This part ties both ends of an open toothed belt to the saddle of a linear slide. The belt is HTD, 3 mm pitch, 15 wide.

Take the saddle's flat underside as zero height and the middle of the belt loop as zero across. The belt's toothed face runs 9.17 to one side, its width from 6 to 21 below the saddle. The saddle has two counterbored M4 holes, 25 apart along the belt and 2.5 across, toward that strand. A flat steel plate, 42 long, presses on the belt's back; its two M3 screws lie on the middle line, 3.8 and 23.5 below the saddle.

The drive pulls with up to 125 N, on top of 80 N of belt tension. The trough's floor is 29 below the saddle. The return strand lies 9.17 to the other side. At the end of travel a pulley flange comes within 27.5 of the lug's middle, and the saddle may overrun by 6. We need 600 a year.

A smooth clamp would rely on friction, so the belt's teeth sit in matching grooves and the plate only keeps them there. Each end has six grooves, 2.2 mm wide and 1.2 deep. If one end takes 80 + 125 = 205 N, each tooth carries 34 N.

The block is milled from 6061 bar, with the grooved face up. It is 42 x 12 x 28 mm. The length leaves the flange free even at full overrun, and the underside clears the trough's floor by 1 mm. The two groups of grooves leave a gap in the middle, where the M3 threads pass above and below the belt.

The belt pulls 13.5 mm below the saddle, which tips the lug with 125 x 13.5 = 1.7 N m. The two M4 threads from above, 25 mm apart, see about 70 N from that. They are 10 mm deep and stay clear of the grooves' floor.

The part in FreeCAD (millimetres):

```python
"""Belt lug. Its grooves take six teeth of each belt end.

x runs along the belt from the lug's middle, y across from the middle of the belt loop, z up. The saddle's underside is at z = 16.
"""

import FreeCAD as App
import Part
from FreeCAD import Vector

DOWN = Vector(0, 0, -1)
FRONT = Vector(0, -1, 0)
PITCH = {3: 0.5, 4: 0.7, 5: 0.8, 6: 1, 8: 1.25}
TAP_DRILL = {3: 2.5, 4: 3.3, 5: 4.2, 6: 5, 8: 6.8}
SADDLE_Z = (16, 24)
BELT_PITCH = 3
PULLEY_D = 18.34
BELT_Z = (-5, 10)
LUG_HALF = 21
LUG_T = 12
LUG_BOTTOM = -12
LUG_SCREW = (12.5, 2.5)
CLAMP_TEETH, CLAMP_TEETH_X, CLAMP_SCREW_Z = 6, 11, (-7.5, 12.2)


def pair(half):
    return (-half, half)


def groove(x, y, z, length, width, depth):
    """An upright slot centred on x and z, cut to the front from y."""
    r = width / 2
    low, high = z - length / 2 + r, z + length / 2 - r
    a, b = Vector(x - r, y, low), Vector(x + r, y, low)
    c, d = Vector(x + r, y, high), Vector(x - r, y, high)
    wire = Part.Wire([
        Part.Arc(a, Vector(x, y, low - r), b).toShape(),
        Part.LineSegment(b, c).toShape(),
        Part.Arc(c, Vector(x, y, high + r), d).toShape(),
        Part.LineSegment(d, a).toShape(),
    ])
    return Part.Face(wire).extrude(FRONT * depth)


def tapped(point, way, d, depth):
    """Blind threads; the tap drill goes two pitches deeper."""
    core, end = TAP_DRILL[d], depth + 2 * PITCH[d]
    thread = Part.makeCylinder(d / 2, depth, point, way)
    drill = Part.makeCylinder(core / 2, end, point, way)
    tip = Part.makeCone(core / 2, 0, 0.3 * core, point + way * end, way)
    return thread.fuse(drill).fuse(tip)


face = PULLEY_D / 2
lug = Part.makeBox(2 * LUG_HALF, LUG_T, SADDLE_Z[0] - LUG_BOTTOM, Vector(-LUG_HALF, face - LUG_T, LUG_BOTTOM))

cuts = []
for x in pair(CLAMP_TEETH_X):
    for i in range(CLAMP_TEETH):
        tooth_x = x + (i - (CLAMP_TEETH - 1) / 2) * BELT_PITCH
        cuts.append(groove(tooth_x, face, sum(BELT_Z) / 2, 17.5, 2.2, 1.2))
for z in CLAMP_SCREW_Z:
    cuts.append(Part.makeCylinder(3 / 2, LUG_T, Vector(0, face, z), FRONT))
for x in pair(LUG_SCREW[0]):
    cuts.append(tapped(Vector(x, LUG_SCREW[1], SADDLE_Z[0]), DOWN, 4, 10))

result = lug.cut(cuts).removeSplitter()
Part.show(result)
```
